We need 60,000 springs a year that press on the flat negative end of an AA cell in a toy's battery holder and carry its current. Each is held at its base by a rivet with a 2.5 mm tube and a head 4.6 mm wide and 0.5 mm high. One spring sits on the switch contact's round eye, 8 mm wide, the other on a lead tag's, 5 mm wide and 0.3 mm thick. Under each eye is a 4.6 mm pad on the holder's end wall, which lies 1.2 mm behind the spring's seat. From that seat the cell's end lies between 2.5 mm (longest cell) and 3.8 mm (shortest) away. A switch finger stands 4.7 mm from the rivet's axis and must not be touched; the cell should be held with at least 3 N while the toy shakes, and children will change cells often.

The cell leaves only 2.5 mm, so a straight coil with enough travel would go solid. I coil a cone instead, from 0.5 mm spring steel wire. Each turn lies about 0.3 mm inside the one below, so pressed turns sink into each other and take 0.4 mm each, not 0.5.

The wire starts with half a turn of 1.6 mm radius, which hooks round the 2.5 mm tube and lies under the rivet's head. It then opens to the widest turn, 7.9 mm across outside, which clears the finger by 0.7 mm and keeps the spring upright on the 8 mm contact.

It stands 10.5 mm high when free, so cells shorten it by 6.7 to 8 mm. I expect 5 to 7 N where the widest turn is carried all round, to be tested.

On the 5 mm tag it isn't: the widest turn overhangs by 1.45 mm and can sink up to 1.2 mm, to the end wall. The open turns give about 1 N per mm, so 5 N may fall to 3.8 N, still above the 3 N needed. A spring 1 mm lower would fall from 4 N to 2.8 N there, too little. The longest cell's 7 N twist the wire to about 1,000 N/mm2, under half the tensile strength of such wire, so the extra height shouldn't make it take a set.

The last turns are close together and give the cell a nearly flat ring to bear on. Nickel plating keeps the contact clean; the spring is baked afterwards, so that hydrogen doesn't make it brittle.

The model, in FreeCAD:

```python
"""Cell spring. A conical spring with an eye at its base; z = 0 is its seat. It stands free; a cell shortens it by 6.7 to 8, with 5 to 7 N where the widest turn is carried all round, and at least 3.8 N on the 5 mm tag."""

import math
import FreeCAD as App
import Part
from FreeCAD import Vector

WIRE_D = 0.5
COILS = [(1.6, 0), (2.65, 0), (3.7, 0.7), (3.7, 0.7), (3.55, 3.9), (3.4, 3.9), (3.25, 3.9), (3.1, 3.9), (2.95, 1.4), (2.8, 0.8), (2.65, 0.8)]

points, x, z = [], COILS[0][0], WIRE_D / 2
for k, (r, pitch) in enumerate(COILS):
    way = -1 if k % 2 else 1
    points += [Vector(x - way * r * (1 - math.cos(math.pi * i / 8)), way * r * math.sin(math.pi * i / 8), z + pitch * i / 16) for i in range(8)]
    x, z = x - way * 2 * r, z + pitch / 2
points.append(Vector(x, 0, z))

curve = Part.BSplineCurve()
curve.interpolate(points)
path = curve.toShape()
section = Part.Circle(points[0], path.tangentAt(path.FirstParameter), WIRE_D / 2).toShape()
spring = Part.Wire([path]).makePipeShell([Part.Wire([section])], True, True)

result = spring
Part.show(result)
```
